Under a drone's arm hangs a spray head on a stalk. In work the stalk must lean 15° outward along the arm, and for packing it must be free to swing up to 45° sideways. Design the bracket that holds it, for 240 a year.

Take the stalk's pivot as zero. The arm's underside is a flat some 20 mm wide, 17 mm above, with M4 tapped holes 21 mm either side along the arm. The stalk's head is 8 mm thick and 19.5 mm wide, with a 5.1 mm cross hole for an M5 bolt. Two facets on its top, 7 mm from the pivot, are meant to meet a stop at each end of the swing; the edge between them is rounded to a radius of 7 mm about the pivot. A rubber friction washer, 2.5 mm thick and 2 mm when squeezed, lies beside the head. The spray head weighs about 0.25 kg, centred 140 mm below, and shaking at 5 g loads it with 12 N. Crop chemicals wet everything.

The lean is built into the bracket, so the arm's flat and the stalk can both stay simple. Its side view carries nearly all the shape, which suits milling from 6061-T6 bar 20 mm wide. The slot is then cut with the piece tilted by 15°.

A foot 52 mm long and 5 mm thick takes the two M4 screws, with 5 mm beyond each. Two 5 mm ears hang from it, 10 mm apart: 8 mm for the stalk and 2 mm for the squeezed washer. One ear has a 5.1 mm hole and the other an M5 thread, so there is no nut to hold. The slot's width sets the friction, as it squeezes the washer from 2.5 to 2 mm. Tightening the bolt hardly adds to it: 1000 N draws the short ears together by only about 0.02 mm, and some 3300 N would bend them for good. So the bolt is only run in until its head seats, and threadlocker keeps it there.

The slot's floor lies 7 mm above the pivot, where the stalk's facets meet it, so it is the stop at both ends of the swing. Between them the stalk's rounded edge, also 7 mm from the pivot, just passes the floor, so the floor may be cut up to 0.1 mm higher but never lower. Shaking gives 12 × 0.14 = 1.7 N m; across ear centres 15 mm apart that is about 110 N each. The bracket is anodised against the chemicals.

CAD program (build123d, mm):

```python
"""Stalk clevis."""

import math
from build123d import *

CLEAR = {3: 3.4, 4: 4.5, 5: 5.5, 6: 6.6}  # ISO 273 medium clearance holes
FRICTION_T = 2
CLEVIS_L = 52
CLEVIS_W = 20
CLEVIS_T = 5
CLEVIS_DROP = 12
CLEVIS_EAR = 5
CLEVIS_SCREW = 21
NOZZLE_RAKE = 15
STALK_FLAT = 8
STALK_TOP = 7
STALK_BORE = 5.1
DOWN = (Align.CENTER, Align.CENTER, Align.MAX)


def sin(degrees):
    return math.sin(math.radians(degrees))


def cos(degrees):
    return math.cos(math.radians(degrees))


def both_sides(half):
    """An outline from its right half."""
    return [*half, *((-p[0], *p[1:]) for p in reversed(half))]


def outline(corners, inset=0):
    """A face through corners (x, y) or (x, y, radius), drawn in all round by inset."""
    points = [Vector(*c[:2]) for c in corners]
    turn = math.copysign(1, sum(a.cross(b).Z for a, b in zip(points, points[1:] + points[:1])))
    stretches = []
    for k, corner in enumerate(corners):
        come, go = (points[k] - points[k - 1]).normalized(), (points[(k + 1) % len(points)] - points[k]).normalized()
        tip = points[k] + Vector(0, 0, turn).cross(come + go) * (inset / (1 + come.dot(go)))
        half = math.atan2(come.cross(go).Z, come.dot(go)) / 2
        radius = corner[2] - inset * math.copysign(1, half * turn) if len(corner) > 2 and corner[2] else 0
        reach = radius * abs(math.tan(half))
        stretches.append([tip - come * reach, tip + (go - come).normalized() * radius * (1 / math.cos(half) - 1), tip + go * reach] if radius > 0 else [tip])
    edges = []
    for here, after in zip(stretches, stretches[1:] + stretches[:1]):
        if len(here) == 3:
            edges.append(Edge.make_three_point_arc(*here))
        if (after[0] - here[-1]).length > 1e-6:
            edges.append(Edge.make_line(here[-1], after[0]))
    face = Face(Wire(edges))
    return face if face.normal_at().Z > 0 else -face


def rod(start, end, d):
    """A round bar or bore between two points."""
    way = Vector(end) - Vector(start)
    return Solid.make_cylinder(d / 2, way.length, Plane(start, z_dir=way))


def spot(place, *point):
    """A point given in a turned or shifted frame, in the bracket's own frame."""
    return [round(v, 3) for v in (place * Pos(*point)).position]


RAKE = Rot(0, -NOZZLE_RAKE, 0)
CLEVIS_SLOT = (-STALK_FLAT / 2, STALK_FLAT / 2 + FRICTION_T)
CLEVIS_BACK, CLEVIS_FRONT = CLEVIS_SLOT[0] - CLEVIS_EAR, CLEVIS_SLOT[1] + CLEVIS_EAR

roots = [((x - CLEVIS_DROP * sin(NOZZLE_RAKE)) / cos(NOZZLE_RAKE), CLEVIS_DROP, 3.2) for x in (CLEVIS_BACK, CLEVIS_FRONT)]
tips = [(*spot(RAKE, x, 0, -STALK_TOP)[::2], 1) for x in (CLEVIS_BACK, CLEVIS_FRONT)]
foot = both_sides([(CLEVIS_L / 2, CLEVIS_DROP, 1), (CLEVIS_L / 2, CLEVIS_DROP + CLEVIS_T)])
with BuildPart() as clevis:
    extrude(Plane.XZ * outline([*foot, roots[0], *tips, roots[1]]), CLEVIS_W / 2, both=True)
    with Locations(RAKE * Pos(FRICTION_T / 2, 0, STALK_TOP)):
        Box(STALK_FLAT + FRICTION_T, CLEVIS_W, 3 * STALK_TOP, align=DOWN, mode=Mode.SUBTRACT)
    for x, d in ((CLEVIS_BACK, STALK_BORE), (CLEVIS_FRONT, 5)):
        add(RAKE * rod((0, 0, 0), (x, 0, 0), d), mode=Mode.SUBTRACT)
    with Locations((-CLEVIS_SCREW, 0), (CLEVIS_SCREW, 0)):
        Hole(CLEAR[4] / 2)

result = clevis.part
```
